- Guides a gripper's plunger below its air cylinder and stops it when the arms are open. Datum: underside of an 8 mm mounting plate; depths run downward.
- Cylinder above the plate: 45 mm spigot that reaches 21 mm below it; four M8 threads on a 56.5 mm square, 16 mm deep.
- Frame tubes beside it leave 90 mm.
- Plunger: 30 mm shank; collar 38 mm across and 12 mm long, whose lower face must stop at 91 mm. It rises 40 mm from there and goes in from above with the cylinder.
- Plain bush at the lower end: 36 mm outside, 35 mm long, with a flange 15 mm thick below. The flange must end at 180 mm. A groove round the bush, 5.2 mm wide and 33.6 mm across at its floor, has its middle at 147.5 mm and takes the end of an M5 x 8 set screw, which keeps the bush in.
- Load: 1.87 kN down on the stop.
- 120 a year.

Everything here shares one axis, so this is a turned piece, in 6061-T6 bar, bored from both ends.

From the top, a 45.1 mm recess, 23 mm deep, centres on the cylinder's spigot. Below it a 39 mm chamber gives the collar room to travel. At 91 mm the bore steps down to 32 mm, and that step is the stop. The 1.87 kN on the ring between 32 and 38 mm is under 6 MPa, so aluminium will do.

The bush sits in a 36 mm bore at the lower end. With its 15 mm flange ending at 180 mm, the sleeve is 165 mm long. The wall around the bush is 7 mm and takes an M5 set screw.

The flange is turned at 100 mm and milled to 80 mm square, which leaves 5 mm to each frame tube. It is 24 mm thick, so M8 x 45 screws reach 13 mm into the cylinder. The aluminium is left bare, since it stands the damp.

The model, in CadQuery:

```python
"""Guide sleeve. Centres on the cylinder's spigot and hangs from its flange at z = 0; the step in its bore stops the plunger when the arms are open."""

import cadquery as cq

CLEAR = {4: 4.5, 5: 5.5, 6: 6.6, 8: 9, 10: 11, 12: 13.5, 16: 17.5}
LEAD_IN = 0.5
GRIP = (0, 40)
TUBE_H = 50
FRAME_Z = 1700
DECK_T = 8
DECK_Z = FRAME_Z + TUBE_H + DECK_T
CYL_PILOT = (45, 29)
ROD_IN = 37
ROD_NUT = (24, 8)
CYL_OUT = ROD_IN + GRIP[1]
CYL_HOLES = [(x, y) for x in (-28.25, 28.25) for y in (-28.25, 28.25)]
PILOT_PLAY = 0.1
SLEEVE_D, SLEEVE_L, SLEEVE_FLANGE, SLEEVE_ROUND, SLEEVE_BORE, SLEEVE_RECESS = 50, 165, (80, 24), 100, 32, 23  # the flange is turned round, then milled square
GUIDE_SEAT = 36
GUIDE_L = 35
SET_SCREW = (5, 8)
SET_SCREW_HOLE = (0, SLEEVE_D / 2, GUIDE_L / 2 - SLEEVE_L)
PLUNGER_COLLAR = (38, 12)
PLUNGER_TOP = DECK_Z - CYL_OUT - ROD_NUT[1] - 2
SLEEVE_CHAMBER, SLEEVE_STEP = PLUNGER_COLLAR[0] + 1, FRAME_Z + TUBE_H - PLUNGER_TOP + PLUNGER_COLLAR[1]


def half_section(points):
    """Radius and height of a turned piece."""
    return cq.Workplane("XZ").polyline(points).close()


recess, chamber, bore, bush, flange = (CYL_PILOT[0] + PILOT_PLAY) / 2, SLEEVE_CHAMBER / 2, SLEEVE_BORE / 2, GUIDE_SEAT / 2, SLEEVE_FLANGE

turned = half_section([
    (recess + LEAD_IN, 0), (recess, -LEAD_IN), (recess, -SLEEVE_RECESS), (chamber, -SLEEVE_RECESS),
    (chamber, -SLEEVE_STEP), (bore, -SLEEVE_STEP), (bore, GUIDE_L + 1 - SLEEVE_L),
    (bush, GUIDE_L + 1 - SLEEVE_L), (bush, LEAD_IN - SLEEVE_L), (bush + LEAD_IN, -SLEEVE_L),
    (SLEEVE_D / 2 - LEAD_IN, -SLEEVE_L), (SLEEVE_D / 2, LEAD_IN - SLEEVE_L),
    (SLEEVE_D / 2, -flange[1]), (SLEEVE_ROUND / 2, -flange[1]), (SLEEVE_ROUND / 2, 0),
]).revolve(360, (0, 0, 0), (0, 1, 0))

square = cq.Workplane("XY").rect(flange[0], flange[0]).extrude(-SLEEVE_L)
cyl_holes = cq.Workplane("XY").pushPoints(CYL_HOLES).circle(CLEAR[8] / 2).extrude(-flange[1])
set_screw_hole = cq.Workplane("XZ", origin=SET_SCREW_HOLE).circle(SET_SCREW[0] / 2).extrude(SLEEVE_D / 2)

result = turned.intersect(square).cut(cyl_holes).cut(set_screw_hole)
```
